A heated herb cup sits low in a therapy head, and its fumes must reach a hose beside the head's top. Heights are from the underside of the cup's roof, radii from the head's axis; everything lies in one plane through that axis.

Start: a 14 mm hole in the 2 mm stainless roof, at radius 18.5 mm. End: height 192 mm at radius 68 mm, pointing straight up. There it plugs into a soft lip made for a 14 mm tube each time the head is put on. On the way it passes a 16 mm hole in the lid at about 150 mm.

On the axis stand a 15 mm sight tube and its thermometer, up to 66 mm. The shell is only 66 mm in radius inside up to 32 mm, and widens above 85 mm. A camera begins at radius 85 mm.

Flow is 30 l/min, expected at 80 °C, with tarry vapour. 200 a year.

Hot, tarry air and a weld to a stainless roof call for stainless 304. A tube of 14 × 1 mm fits both the hole and the lip. At 30 l/min the air moves at 0.0005 / 0.000113 = 4.4 m/s, which is gentle.

The tube must leave the narrow waist near the axis and come out at radius 68 mm, pointing up. Two equal bends of 40° do that in one plane. The first leg rises upright toward a corner at 44 mm. It passes the sight tube with 18.5 − 7 − 7.5 = 4 mm to spare. The slanted leg then steps out by 49.5 mm, and the last leg runs upright through the lid to the lip, 10 mm clear of the camera.

Both bends have a radius of 42 mm, three diameters, which a simple bender makes in thin tube without a kink. About 46 mm of straight tube between them leaves room for the clamp. The lower end is flush inside the roof. The upper end's outer edge has a radius of 0.5 mm, half the wall, because the sharp rim of a plain square cut would shave the soft lip each time the head is put on.

The model, in FreeCAD:

```python
"""Flue tube. z runs down the head's axis, and the underside of the cup's roof is at z = 152, so a height h is at z = 152 - h."""

import math
import FreeCAD as App
import Part
from FreeCAD import Vector

MOXA_ROWS = [(17, 100, 4.5), (28, 99.3, 4.5), (39, 98, 4.5), (47, 89, 3.8), (56, 76, 2.8), (70, 72, 2.2), (120, 69, 2.1), (160, 63, 2), (172, 58, 2)]
BARB_R = 68
BARB_ANGLE = -45
FLOOR_T = 12
X = Vector(1, 0, 0)
Z = Vector(0, 0, 1)
BARB_WAY = App.Rotation(Z, BARB_ANGLE).multVec(X)
BARB_AT = BARB_WAY * BARB_R
BARB_H = 40
BARB_D = 14
MOXA_END = MOXA_ROWS[-1][0]
INSULATOR_T = 8
INSULATOR_Z = MOXA_END - FLOOR_T - INSULATOR_T
FLUE_R, FLUE_WALL, FLUE_BEND, FLUE_SLANT, FLUE_FOOT = 18.5, 1, 3 * BARB_D, 40, 44


def flue_corners():
    """Of its centre line, from the underside of the cup's roof to the end in the soft lip."""
    knee = INSULATOR_Z - FLUE_FOOT
    return [BARB_WAY * FLUE_R + Z * INSULATOR_Z, BARB_WAY * FLUE_R + Z * knee, BARB_AT + Z * (knee - (BARB_R - FLUE_R) / math.tan(math.radians(FLUE_SLANT))), BARB_AT - Z * BARB_H]


def rounded_path(points, radius):
    """A wire through the points, with an arc at each inner corner."""
    edges = []
    start = points[0]
    for before, corner, after in zip(points, points[1:], points[2:]):
        u = (before - corner).normalize()
        v = (after - corner).normalize()
        half = u.getAngle(v) / 2
        setback = radius / math.tan(half)
        middle = corner + (u + v).normalize() * (radius / math.sin(half) - radius)
        arc_start, arc_end = corner + u * setback, corner + v * setback
        edges.append(Part.LineSegment(start, arc_start).toShape())
        edges.append(Part.Arc(arc_start, middle, arc_end).toShape())
        start = arc_end
    edges.append(Part.LineSegment(start, points[-1]).toShape())
    return Part.Wire(edges)


def rod(path, radius):
    """A solid round rod along the path, which starts along z."""
    profile = Part.Wire([Part.Circle(flue_corners()[0], Z, radius).toShape()])
    return path.makePipeShell([profile], True, False)


path = rounded_path(flue_corners(), FLUE_BEND)
flue = rod(path, BARB_D / 2).cut(rod(path, BARB_D / 2 - FLUE_WALL))

# the upper end's outer edge, which is pushed into the soft lip
end_edges = [e for e in flue.Edges
             if abs(e.CenterOfMass.z + BARB_H) < 1e-3 and e.Length > math.pi * (BARB_D - FLUE_WALL)]
flue = flue.makeFillet(0.5, end_edges)

result = flue
Part.show(result)
```
